Lying loose on four slices, this plate laps their upper faces while it turns at 42 rpm, and its own weight with 0.2 kg of dogs and knobs must stay under 40 N, so that added rings can set the load. The slices sweep from radius 47.6 to 114.4 mm and must come out parallel within 0.01 mm; a 76 mm driver stands in the middle, over a sun gear that measures 87 mm across its teeth, turns the other way and reaches 11.7 mm above the slices, inside the plate's bore. Two opposite dogs, 31 mm wide from radius 42 to 57, are held by M4 screws at (±51, ±10) mm. On top lie an outer weight, centred by a lip of 217 mm bore and 1.3 mm depth, and an inner weight of 124 mm bore, relieved underneath out to 148 mm diameter; water and abrasive fall inside that bore and have to reach the working face, on 120 machines a year.

Cast iron holds the abrasive and can be lapped flat. Sand casting suits 120 a year, as a metal mould would not pay.

The working face runs from 100 to 225 mm diameter. The slices overhang it by 2.4 mm inside and 1.9 mm outside, so no unworn ridge is left. The bore behind it is 90 mm, 7 mm clear of the driver but only 1.5 mm clear of the sun gear's teeth.

At 15 mm thick the plate weighs 0.46 l x 7.2 = 3.3 kg, or 34 N with its dogs and knobs. At 20 mm it would reach 46 N, over the limit.

Slurry lands in two troughs between the dogs, 3 mm deep. A 2 mm dam keeps it from running into the bore. The troughs open into a ring gutter that passes under the inner weight, and six 5 mm holes lead down from there. They end in every second of twelve radial grooves, 2 mm wide, which spread the slurry over the face.

A rebate of 216.7 mm centres the outer weight. The dogs' threads are blind, so they do not break the face.

CAD program (CadQuery, mm):

```python
"""Upper plate."""

from math import cos, radians, sin, tan
import cadquery as cq

DRILL_POINT = 140
COARSE = {3: 0.5, 4: 0.7, 5: 0.8, 6: 1, 8: 1.25, 10: 1.5, 12: 1.75}
PLATE_D, PLATE_BORE, UPPER_T = 225, 90, 15
LAP_BORE, LAP_RELIEF = 100, 3  # the lapping faces begin at this diameter
GROOVES, GROOVE_W, GROOVE_DEPTH = (12, 15), 2, 1.5
GUTTER_R, GUTTER_W, GUTTER_DEPTH = 68, 16, 3
TROUGH_R, TROUGH_START, TROUGH_ANGLE = 55, 27, 126  # between the dogs, the gutter widens into the weights' bore
FEED_CIRCLE, FEED_D = (140, 6, 15), 5
REBATE_D, REBATE_H, REBATE_PLAY = 217, 1.5, 0.3  # centres the outer weight
DOG_SCREWS = [(51, -10), (51, 10)]
DOG_THREAD = 7.5
EDGE, LEAD = 0.3, 0.5  # chamfers outside and in the bore


def polar(radius, angle, about=(0, 0)):
    return about[0] + radius * cos(radians(angle)), about[1] + radius * sin(radians(angle))


def tap_blind(body, z, points, size, depth):
    """A blind thread; its core hole is three pitches deeper and ends in the drill's point."""
    core, floor = round(size - COARSE[size], 1), depth + 3 * COARSE[size]
    point = core / 2 / tan(radians(DRILL_POINT / 2))
    hole = (
        cq.Workplane("XZ")
        .polyline([(0, 0), (size / 2, 0), (size / 2, -depth), (core / 2, -depth), (core / 2, -floor), (0, -floor - point)])
        .close()
        .revolve(360, (0, 0, 0), (0, 1, 0))
        .val()
    )
    holes = cq.Workplane("XY", origin=(0, 0, z)).pushPoints(points).eachpoint(lambda place: hole.moved(place))
    return body.cut(holes)


def slurry_grooves(body):
    count, first = GROOVES
    grooves = (
        cq.Workplane("XY")
        .polarArray((PLATE_D + PLATE_BORE) / 4, first, 360, count)
        .box((PLATE_D - PLATE_BORE) / 2 + 4, GROOVE_W, 2 * GROOVE_DEPTH)
    )
    return body.cut(grooves)


plate_r, rebate_r = PLATE_D / 2, (REBATE_D - REBATE_PLAY) / 2
bore_r, lap_r = PLATE_BORE / 2, LAP_BORE / 2
rebate_z = UPPER_T - REBATE_H
plate = (
    cq.Workplane("XZ")
    .polyline([
        (lap_r + LEAD, 0),
        (plate_r - EDGE, 0),
        (plate_r, EDGE),
        (plate_r, rebate_z - EDGE),
        (plate_r - EDGE, rebate_z),
        (rebate_r, rebate_z),
        (rebate_r, UPPER_T - EDGE),
        (rebate_r - EDGE, UPPER_T),
        (bore_r + LEAD, UPPER_T),
        (bore_r, UPPER_T - LEAD),
        (bore_r, LAP_RELIEF),
        (lap_r, LAP_RELIEF),
        (lap_r, LEAD),
    ])
    .close()
    .revolve(360, (0, 0, 0), (0, 1, 0))
)
plate = slurry_grooves(plate)

# two open troughs, dammed against the bore, and a gutter feed slurry down to every second groove
top = cq.Workplane("XY", origin=(0, 0, UPPER_T))
gutter = top.circle(GUTTER_R + GUTTER_W / 2).circle(GUTTER_R - GUTTER_W / 2).extrude(-GUTTER_DEPTH)
inner, outer = TROUGH_R - GUTTER_W / 2, TROUGH_R + GUTTER_W / 2
trough_end, trough_middle = TROUGH_START + TROUGH_ANGLE, TROUGH_START + TROUGH_ANGLE / 2
trough = (
    top.moveTo(*polar(outer, TROUGH_START))
    .threePointArc(polar(outer, trough_middle), polar(outer, trough_end))
    .threePointArc(polar(GUTTER_W / 2, trough_end + 90, polar(TROUGH_R, trough_end)), polar(inner, trough_end))
    .threePointArc(polar(inner, trough_middle), polar(inner, TROUGH_START))
    .threePointArc(polar(GUTTER_W / 2, TROUGH_START - 90, polar(TROUGH_R, TROUGH_START)), polar(outer, TROUGH_START))
    .close()
    .extrude(-GUTTER_DEPTH)
)
plate = plate.cut(gutter.union(trough).union(trough.rotate((0, 0, 0), (0, 0, 1), 180)))

feed_d, feed_count, feed_first = FEED_CIRCLE
plate = plate.cut(top.polarArray(feed_d / 2, feed_first, 360, feed_count).circle(FEED_D / 2).extrude(-UPPER_T))
plate = tap_blind(plate, UPPER_T, [(side * x, y) for side in (-1, 1) for x, y in DOG_SCREWS], 4, DOG_THREAD)

result = plate
```
